The gear chamber of a valve actuator must stay dry under water (IP67) and keep its grease in. A seal is needed between the housing and its cast cover.
- Joint face: 77 mm high. It runs from a blunt end at y = −56.5 to the motor's round end, of 36 mm radius about y = 52; z = 0 is mid-height.
- Land: about 5 mm wide all round. The motor's bore is 62 mm.
- M4 screws at y = −35.5 and 27, z = ±33, and none beyond.
- 4 mm dowels at (−2, 27) and (4, −27).
- Gap between the faces when screwed down: 0.8 mm.
- The cover comes off for service.
- Yearly need: 6,000.

The difficulty is the motor's end. The joint runs on to y = 88, 61 mm past the last screws, and a cover bends away over such a length. A flat sheet needs pressure over its whole width and would get little there.

This gasket therefore has a round bead, 1.4 mm thick, in a 1 mm web. The bead runs unbroken all round, 2.2 mm inside the edge, and stands 0.2 mm out of both faces. In the 0.8 mm gap it is squeezed by 43%, which leaves some in hand where the cover lifts. The web is squeezed there too, by 20%, and that takes force over its whole width. Where the cover has lifted to a gap of 1 mm, the web is free: the bead alone touches, along a narrow line that seals with little force, and is still squeezed by 29%.

A bead can't be die cut, so the gasket is compression moulded, parted in its middle plane, away from the bead's crests. NBR stands the grease. The web widens into eyes round the screws and dowels. The screws pass inside the bead, so their eyes must stop the water that comes down the screw holes; the web has to stay thicker than the gap for this. The dowels hold the gasket in place while the cover goes on.

The model, in CadQuery:

```python
"""Gear gasket. Its bead needs little force, and so seals round the motor too, where the cover overhangs its screws.

It is drawn lying flat: x and y here are the joint's y and z, and the web's thickness runs up from z = 0."""

import math
import cadquery as cq

CLEAR = {3: 3.4, 4: 4.5, 6: 6.6, 8: 9}
LEAD = 0.5  # lead-in chamfer
GASKET_T = 1
BEAD_D, BEAD_INSET = 1.4, 2.2  # a round bead runs along the gear gasket, and stands out of both its faces
MOTOR = (52, 0)  # the joint's y, z of the motor's axis


def polar(radius, angle, centre=(0, 0)):
    return centre[0] + radius * math.cos(math.radians(angle)), centre[1] + radius * math.sin(math.radians(angle))


def heading(a, b):
    return math.degrees(math.atan2(b[1] - a[1], b[0] - a[0]))


HALF_H = 38.5
BARREL_R = 36
BARREL_BLEND = 38
GEAR_END_Y, GEAR_END_R, GEAR_CORNER_R = -56.5, 52, 10
GEAR_SCREWS = [(y, z) for y in (-35.5, 27) for z in (-33, 33)]
GEAR_DOWELS = [(-2, 27), (4, -27)]
GEAR_LAND = 5
STATOR_D = 62


def round_ended(start, inset):
    """An open outline from the top at x = start, round the blunt end with its flat arc, and back along the bottom."""
    centre = (GEAR_END_Y + GEAR_END_R, 0)
    half_h = HALF_H - inset
    corner_y = HALF_H - GEAR_CORNER_R
    corner_x = centre[0] - math.sqrt((GEAR_END_R - GEAR_CORNER_R) ** 2 - corner_y**2)
    x, y = polar(GEAR_END_R - inset, heading(centre, (corner_x, corner_y)), centre)
    return (
        cq.Workplane("XY")
        .moveTo(start, half_h)
        .lineTo(corner_x, half_h)
        .tangentArcPoint((x, y), relative=False)
        .tangentArcPoint((x, -y), relative=False)
        .tangentArcPoint((corner_x, -half_h), relative=False)
        .lineTo(start, -half_h)
    )


def gear_outline(inset=0):
    """The housing seen along the motor: a box that runs out into the motor's barrel."""
    lean = math.degrees(math.acos((HALF_H - BARREL_R) / (MOTOR[0] - BARREL_BLEND)))
    blend = (BARREL_BLEND, 0)
    half_h, barrel_r = HALF_H - inset, BARREL_R - inset
    return (
        round_ended(BARREL_BLEND, inset)
        .tangentArcPoint(polar(half_h, -lean, blend), relative=False)
        .lineTo(*polar(barrel_r, -lean, MOTOR))
        .tangentArcPoint(polar(barrel_r, lean, MOTOR), relative=False)
        .lineTo(*polar(half_h, lean, blend))
        .tangentArcPoint((BARREL_BLEND, half_h), relative=False)
        .close()
    )


def gear_opening():
    end = BARREL_BLEND - 8
    return round_ended(end, GEAR_LAND).tangentArcPoint((end, HALF_H - GEAR_LAND), relative=False).close()


eyes = (
    cq.Workplane("XY")
    .pushPoints([(y, z + math.copysign(3.5, z)) for y, z in GEAR_SCREWS + GEAR_DOWELS])
    .slot2D(7 + 2 * 5.5, 2 * 5.5, 90)
    .extrude(GASKET_T)
)
stator = cq.Workplane("XY").center(*MOTOR).circle(STATOR_D / 2 + LEAD).extrude(GASKET_T)
window = gear_opening().extrude(GASKET_T).union(stator).cut(eyes)
holes = cq.Workplane("XY").pushPoints(GEAR_SCREWS + GEAR_DOWELS).circle(CLEAR[4] / 2).extrude(GASKET_T)
sheet = gear_outline().extrude(GASKET_T).cut(window).cut(holes)

path = gear_outline(BEAD_INSET)
bead = (
    cq.Workplane("YZ", origin=(BARREL_BLEND, HALF_H - BEAD_INSET, 0))
    .circle(BEAD_D / 2)
    .sweep(path)
    .translate((0, 0, GASKET_T / 2))
)

result = sheet.union(bead)
```
